The gap at the front of a drone's frame needs a cover that keeps rain off the electronics, lets cooling air in and gives access to a service socket; 3,000 are made a year. With y outward from the craft's centre and z up from the lower deck, the decks lie at z = 0 and 20 and end at y = 49. M2.5 bolts pass both at y = 43.5, x = ±12.5. There are 2.2 mm locating holes in the lower deck at x = ±19.8 and in the upper at x = 0, all at y = 43.5. The arm sockets leave 47 mm across. A circuit board 17.2 mm wide reaches y = 53.5 at z = 12.8 to 14.4. Its USB-C socket is centred at x = -3, z = 16, with its mouth at y = 54; the cable's grip is 12.35 x 6.5 mm. A status lamp at x = 5.2 must be visible. The board is lacquered against rain, except its sockets and sensors.

ASA stands sun and rain, and a moulded shell with 1.5 mm walls is light. It is 44 mm wide, which fits between the arm sockets, and its nose ends at y = 56, clear of the board.

The cable's grip spans z = 12.75 to 19.25, so the nose has to open almost up to the upper deck. I cut a notch 18 mm wide from the top down to z = 12.4. It starts at x = -10 for the grip and runs to x = 8, which also shows the status lamp. Because it is open at the top, the mould's halves form it without a slide. Rain can enter there. A roof that ended at y = 52.5 would leave the board's last 1 mm and the socket's last 1.5 mm under the open sky, so mine runs on to y = 54, over the socket's mouth. It stops there for the cable's grip, which reaches higher than the roof's underside: a USB-C plug's shell is 6.65 mm long and the socket 6.2 mm deep, so the grip stays 0.45 mm outside the mouth.

Rain driven from ahead still gets in under the roof, and so the shell alone misses the brief. Lacquer protects the board, but the socket is bare, and so are the sensors. I therefore fit a bought silicone USB-C plug, which closes the socket whenever no cable is in it; the lamp stays in view beside it. The sensors must sit well back under the upper deck: I ask the board's designer to keep them behind y = 39, 10 mm in from the deck's edge. The model has only the shell and not the board, so the sensors' place is still to be checked.

Under the nose the shell is lifted 2 mm, so air enters beyond the decks' edge.

Two bosses carry the bolts' clamping between the decks, with ribs to the side walls. Two pegs below and one above hold the pod in place before the bolts go in.

CAD program (build123d, mm):

```python
"""Front pod."""

from math import cos, radians, sin, tan
from build123d import *

UP = (Align.CENTER, Align.CENTER, Align.MIN)
WALL = 1.5  # moulded and cast walls
ROOT_R = 0.5  # inside corners of mouldings
DRAFT, SHOW_DRAFT = 0.5, 1  # on faces that fit, and on faces that show
SHUT_DRAFT = 3  # on the edges of the open end, where a mould's halves shut on each other
M25_CLEAR = 2.8
PEG_D = 2
PEG_H = 1.4
DECK_H = 20
POD_IN, POD_KNEE, POD_OUT, POD_W, POD_NOSE, POD_LIFT = 39, 49, 56, 44, 38, 2
POD_BOLT_Y, POD_BOLT_PITCH, POD_BOSS = 43.5, 25, 6.6
POD_PEG_PITCH = 39.6
PORT_X, PORT_W, PORT_Z, PORT_Y = 1, 18, 12.4, 54  # the roof runs to PORT_Y, over the socket's mouth
HOOD_OUT, HOOD_NOSE, HOOD_SLOPE = 70.5, 28, 35


def lean(height, angle=DRAFT):
    """How far a drafted wall moves over that height."""
    return height * tan(radians(angle))


def both_sides(half):
    """A closed outline from its right half."""
    return half + [(-x, y) for x, y in reversed(half)]


def turned(*profile):
    """A solid of revolution about z from (radius, height) points."""
    with BuildPart() as piece:
        with BuildSketch(Plane.XZ):
            Polygon(*profile, align=None)
        revolve(axis=Axis.Z)
    return piece.part


def peg(way=1):
    """Locates a moulding in a plate's hole; it points up, or with -1 down."""
    return turned((0, 0), (PEG_D / 2, 0), (PEG_D / 2, way * (PEG_H - 0.5)), (PEG_D / 2 - 0.35, way * PEG_H), (0, way * PEG_H))


def bolt_hole():
    """Through a moulding between the plates; two drafted pins meet halfway."""
    waist, mouth = M25_CLEAR / 2, M25_CLEAR / 2 + lean(DECK_H / 2)
    return turned((0, 0), (mouth, 0), (waist, DECK_H / 2), (mouth, DECK_H), (0, DECK_H))


def pod_body(inset=0, hood=False):
    """A pod's outside, or with an inset its room, which is open below and toward the boards; y runs outward."""
    half = [(POD_W / 2 - inset, POD_IN - inset), (POD_W / 2 - inset, POD_KNEE - inset / 5), (POD_NOSE / 2 - inset * 2 / 3, POD_OUT - inset)]
    if hood:
        half = half[:2] + [(HOOD_NOSE / 2 - inset * 2 / 3, HOOD_OUT - inset)]
    with BuildPart() as body:
        with BuildSketch() as outline:
            Polygon(*both_sides(half), align=None)
            fillet(outline.vertices().filter_by(lambda v: v.Y > POD_IN), 3 - inset)
        extrude(amount=DECK_H - inset, taper=SHOW_DRAFT)
        if hood:
            slope = Plane((0, POD_OUT - 1, DECK_H), z_dir=(0, sin(radians(HOOD_SLOPE)), cos(radians(HOOD_SLOPE))))
            split(bisect_by=slope.offset(-inset), keep=Keep.BOTTOM)
            if inset:
                fillet(body.edges().filter_by(lambda e: e.center().Y > POD_IN + 1 and min(v.Z for v in e.vertices()) > 1), WALL / 2)
        else:
            rim = body.edges().group_by(Axis.Z)[-1].filter_by(lambda e: e.center().Y > POD_IN + 1)
            chamfer(rim, ROOT_R if inset else 0.8)
        split(bisect_by=Plane((0, POD_IN, 0), z_dir=(0, 1, -lean(1, SHUT_DRAFT))), keep=Keep.TOP)  # the open end leans back
    return body.part


def pod_lift():
    """What is cut from under a pod's nose, where cooling air passes."""
    with BuildPart() as lift:
        with BuildSketch(Plane.YZ):
            Polygon((POD_KNEE - POD_LIFT, 0), (POD_OUT + POD_LIFT, 0), (POD_OUT + 1, POD_LIFT), (POD_KNEE, POD_LIFT), align=None)
        extrude(amount=POD_W, both=True)
    return lift.part


def pod_port():
    """Takes a USB-C plug's grip, 12.35 x 6.5. A bought silicone plug closes the socket while no cable is in it."""
    with BuildPart() as port:
        with BuildSketch(Plane.XY.offset(DECK_H)):
            with Locations((-PORT_X, PORT_Y)):
                Rectangle(PORT_W, 6, align=(Align.CENTER, Align.MIN))
        extrude(amount=PORT_Z - DECK_H, taper=2)
    return port.part


hood = False
port = True

with BuildPart() as shell:
    add(pod_body(hood=hood))
    add(pod_body(WALL, hood), mode=Mode.SUBTRACT)
    if not hood:
        add(pod_lift(), mode=Mode.SUBTRACT)
    with BuildSketch(Plane.XY.offset(DECK_H - WALL)):  # ribs from the bosses to the side walls
        with GridLocations((POD_BOLT_PITCH + POD_W) / 2 - 1, 0, 2, 1), Locations((0, POD_BOLT_Y)):
            Rectangle((POD_W - POD_BOLT_PITCH) / 2 - 1, 1.2)
    extrude(amount=-DECK_H / 2, taper=DRAFT)
    with Locations(*[(s * POD_BOLT_PITCH / 2, POD_BOLT_Y) for s in (-1, 1)]):
        Cone(POD_BOSS / 2 - lean(DECK_H), POD_BOSS / 2, DECK_H - WALL, align=UP)
        add(bolt_hole(), mode=Mode.SUBTRACT)
    with Locations(*[(s * POD_PEG_PITCH / 2, POD_BOLT_Y) for s in (-1, 1)]):  # pegged to both plates
        Cone(0.7 * PEG_D, 0.7 * PEG_D + lean(DECK_H), DECK_H - WALL, align=UP)
        add(peg(-1))
    with Locations((0, POD_BOLT_Y, DECK_H)):
        add(peg())
    if port:
        add(pod_port(), mode=Mode.SUBTRACT)

result = shell.part
```
